Needed: 3,000 a year of a handle core for a roofer's bending tool. It is fixed in a frame, carries a soft grip and holds a rod that must turn freely inside it. All distances are from its front end.

- Frame bore 19 H7, from 4 to 18.5 mm, entered from behind, with a 22 mm flat seat at 18.5 mm.
- Rod 15 f7, its end chamfered 1 mm, entering from the front to 60 mm.
- A shoulder screw (shoulder 5 × 6, head 9 × 4, M4) holds the rod from behind with 0.2 mm of end play.
- An M6 clamp stud reaches the rod from one side at 11.5 mm.
- The grip has a 20 mm bore from 19.5 to 111 mm, with a rounded inner bead 2.2 mm wide and 19 mm across, centred at 105 mm.
- The hand lifts with 50 N at 67.5 mm. The rod may push back with 200 N.
- Used in the rain.

Everything here is round and concentric except one hole, so I turn it from 6061-T6 bar, which is light and stands rain.

The bar is 20.64 mm. Turning the front to 19.04 js7 gives a press fit in the frame and leaves a 0.8 mm shoulder to stop against. Seat and rod bore are cut in one chucking to keep them true to each other. I ream the bore to 15.03 mm because it closes slightly when the tube is pressed in.

At 60 mm a web 5.8 mm thick takes the rod's push. With a 6 mm screw shoulder through it, 0.2 mm of play remains. Behind the web the tube is bored out to 16 mm, which lets the screw and its key in and saves weight.

A 7 mm cross hole clears the clamp stud. Near the tail a groove 3 mm wide, with a 19 mm floor, catches the grip's bead and leaves a 1.5 mm wall.

The part in FreeCAD (millimetres):

```python
"""Handle tube."""

import FreeCAD as App
import Part
from FreeCAD import Vector

SMALL_BEARING = (5, 8.5, 16, 5)  # 625-2Z
SMALL_D = SMALL_BEARING[2]
REACH = 350
CHAMFER = 0.5
TAIL_Y = 56
GUIDE_Y = 11
FENCE_Y = GUIDE_Y - SMALL_D / 2
YOKE_Y, YOKE_T = REACH - FENCE_Y + TAIL_Y, 15
TUBE_SEAT = 19
SPOT_H = 0.5
TUBE_NOSE, TUBE_L = 4, 111
TUBE_D, TUBE_SEAT_D = 20.64, TUBE_SEAT + 0.04  # 13/16 inch bar; js7, tight in the frame, which is called the yoke here
TUBE_SEAT_L = TUBE_NOSE + YOKE_T - SPOT_H
TUBE_BORE, TUBE_DEPTH, TUBE_PILOT = 15.03, 60, 14.5  # closes to 15 as the tube is pressed in
TUBE_HOLLOW, WEB_HOLE, STUD_HOLE = 16, 5.5, 7
KEEPER_L = 6
WEB_T = KEEPER_L - 0.2
TUBE_Y = YOKE_Y - TUBE_NOSE
GRIP_GAP = 0.5
GRIP_Y = YOKE_Y + YOKE_T + GRIP_GAP
GRIP_BORE, GRIP_DEPTH = 20, TUBE_Y + TUBE_L - GRIP_Y  # stretched over the handle tube
BEAD_AT, BEAD_W, BEAD_H = GRIP_DEPTH - 6, 3, 0.5  # a bead in the bore drops into a groove at the tube's tail
BEAD_GROOVE_D = GRIP_BORE - 2 * BEAD_H


def groove(floor_d, start, width):
    """What a grooving tool takes from a rod or tube."""
    base = Vector(0, 0, start)
    return Part.makeCylinder(TUBE_D, width, base).cut(Part.makeCylinder(floor_d / 2, width, base))


tube = Part.makeCylinder(TUBE_SEAT_D / 2, TUBE_SEAT_L)
tube = tube.fuse(Part.makeCylinder(TUBE_D / 2, TUBE_L - TUBE_SEAT_L, Vector(0, 0, TUBE_SEAT_L))).removeSplitter()
ends = [e for e in tube.Edges if e.CenterOfMass.z < 0.001 or e.CenterOfMass.z > TUBE_L - 0.001]
tube = tube.makeChamfer(CHAMFER, ends)
tube = tube.cut(groove(BEAD_GROOVE_D, GRIP_Y - TUBE_Y + BEAD_AT - BEAD_W / 2, BEAD_W))
tube = tube.cut(Part.makeCylinder(TUBE_BORE / 2, TUBE_DEPTH - CHAMFER))
tube = tube.cut(Part.makeCylinder(TUBE_PILOT / 2, TUBE_DEPTH))
tube = tube.cut(Part.makeCylinder(TUBE_HOLLOW / 2, TUBE_L - TUBE_DEPTH - WEB_T, Vector(0, 0, TUBE_DEPTH + WEB_T)))
tube = tube.cut(Part.makeCylinder(WEB_HOLE / 2, TUBE_L))
# for the clamp stud
tube = tube.cut(Part.makeCylinder(STUD_HOLE / 2, TUBE_D, Vector(0, 0, TUBE_NOSE + YOKE_T / 2), Vector(1, 0, 0)))

result = tube
Part.show(result)
```
